Three weights, 120 degrees apart round an upright shaft, keep a gramophone at constant speed. Each sits at the middle of a leaf spring that runs along the shaft. As they fly out, the leaves bow and apply a friction brake.

- Shaft speed: 780 rpm.
- Each weight must pull its leaf outward with 4.0 to 4.6 N at that speed.
- The leaf's outer face is then 11.3 mm from the shaft's axis; at rest it is 7.3 mm, and at most 14.3 mm.
- The leaf is 0.3 mm thick and 3.2 mm wide, with a 5 mm eye. An M2 × 5 screw comes through it from the shaft side.
- The leaf must bend freely beside its eye.
- Nothing may pass 30 mm from the axis, and neighbours must not touch at rest.
- Yearly need: 900, closely alike, or the shaft shakes.

The pull has to come from little room, so the material should be dense and easy to turn. Free-cutting brass is both, and turning from bar keeps the weights alike.

The weight is a disc 22 mm across and 11.5 mm thick, 36 g. At speed its centre of mass lies about 18 mm from the axis, so it pulls with 0.036 × 81.7² × 0.018 = 4.3 N.

A boss 5 mm across and 1 mm high matches the leaf's eye. It holds the disc off the strip, which can then bend right up to the eye.

At rest the inner edges of neighbouring discs are 3.4 mm apart. The outer edge is rounded to 3 mm, which keeps the corner about 25 mm from the axis at speed and within 30 mm at full throw.

The M2 thread is 5.5 mm deep and blind. The screw enters 4.7 mm, so it clamps the leaf before it bottoms.

The part in CadQuery (millimetres):

```python
"""Governor weight. z = 0 is the boss's face, on the leaf's outer face; z runs straight out from the shaft."""

from math import radians, tan
import cadquery as cq

POINT = tan(radians(31))  # a drill's point, for each mm of radius
WEIGHT_D = 22
WEIGHT_H = 11.5
WEIGHT_BOSS = 1
LEAF_EYE = 5
PITCH = 0.4

# a tapped hole's pilot runs two pitches deeper
TAP_D = 2
TAP_DEPTH = 5.5
PILOT_D = TAP_D - PITCH
PILOT_DEPTH = TAP_DEPTH + 2 * PITCH

weight = (
    cq.Workplane("XY", origin=(0, 0, WEIGHT_BOSS))
    .circle(WEIGHT_D / 2)
    .extrude(WEIGHT_H)
    .faces(">Z")
    .edges()
    .fillet(3)
)
boss = cq.Workplane("XY").circle(LEAF_EYE / 2).extrude(WEIGHT_BOSS)

tapped_hole = (
    cq.Workplane("XZ")
    .polyline([
        (0, 0),
        (TAP_D / 2, 0),
        (TAP_D / 2, TAP_DEPTH),
        (PILOT_D / 2, TAP_DEPTH),
        (PILOT_D / 2, PILOT_DEPTH),
        (0, PILOT_DEPTH + POINT * PILOT_D / 2),
    ])
    .close()
    .revolve(360, (0, 0, 0), (0, 1, 0))
)

result = weight.union(boss).cut(tapped_hole)
```
